- A linear guide rail, 15 mm wide and 1,369 mm long, is held on an aluminium beam of a gantry robot. This part gives the rail's screws their hold inside the beam.
- The rail has 34 holes for M3 screws at 40 mm pitch, the first 24.5 mm from its end. The screws reach 6.5 mm below the rail's seat.
- Under the rail runs a slot, open at the beam's ends: mouth 4.2 mm wide through lips 2.5 mm thick, then 8.4 mm wide and 5.5 mm deep.
- Worst load: a jammed tool rolls the rail with 65 N m. About three screws share it, at 2.9 kN each.
- The rail is pushed sideways against a shoulder before its screws are tightened.
- Dry indoor air. 200 a year.

Thirty-four loose nuts would each have to be found under its hole. One strip the length of the rail slides in from the end and brings all threads at the right pitch. It is flat bar, S235, sawn to 1,369 mm, tapped M3 at 40 mm and zinc plated.

The bar is 8 x 4 mm. In the 8.4 mm slot it cannot turn, yet it has 0.4 mm of side play, so it follows when the rail is pushed against its shoulder. The lips take 2.5 mm of the screw's 6.5 mm, and the strip's 4 mm use all the rest.

Eight turns of M3 thread carry 2.9 kN on about π x 3 x 4 x 0.75 = 28 mm², or 103 MPa of shear. S235 yields in shear near 135 MPa, so the thread holds, with modest reserve.

The part in FreeCAD (millimetres):

```python
"""Y nut strip."""

import FreeCAD as App
import Part
from FreeCAD import Vector

STRIP_W, STRIP_T = 8, 4
MGN15_PITCH = 40
Y_RAIL = 1369


def rail_holes(pitch, length):
    """Along a rail, from its middle."""
    count = int((length - 10) // pitch) + 1
    return [pitch * (k - (count - 1) / 2) for k in range(count)]


length = Y_RAIL
holes = rail_holes(MGN15_PITCH, Y_RAIL)

strip = Part.makeBox(length, STRIP_W, STRIP_T, Vector(-length / 2, -STRIP_W / 2, -STRIP_T))
result = strip.cut([Part.makeCylinder(3 / 2, STRIP_T, Vector(x, 0, -STRIP_T)) for x in holes])
Part.show(result)
```
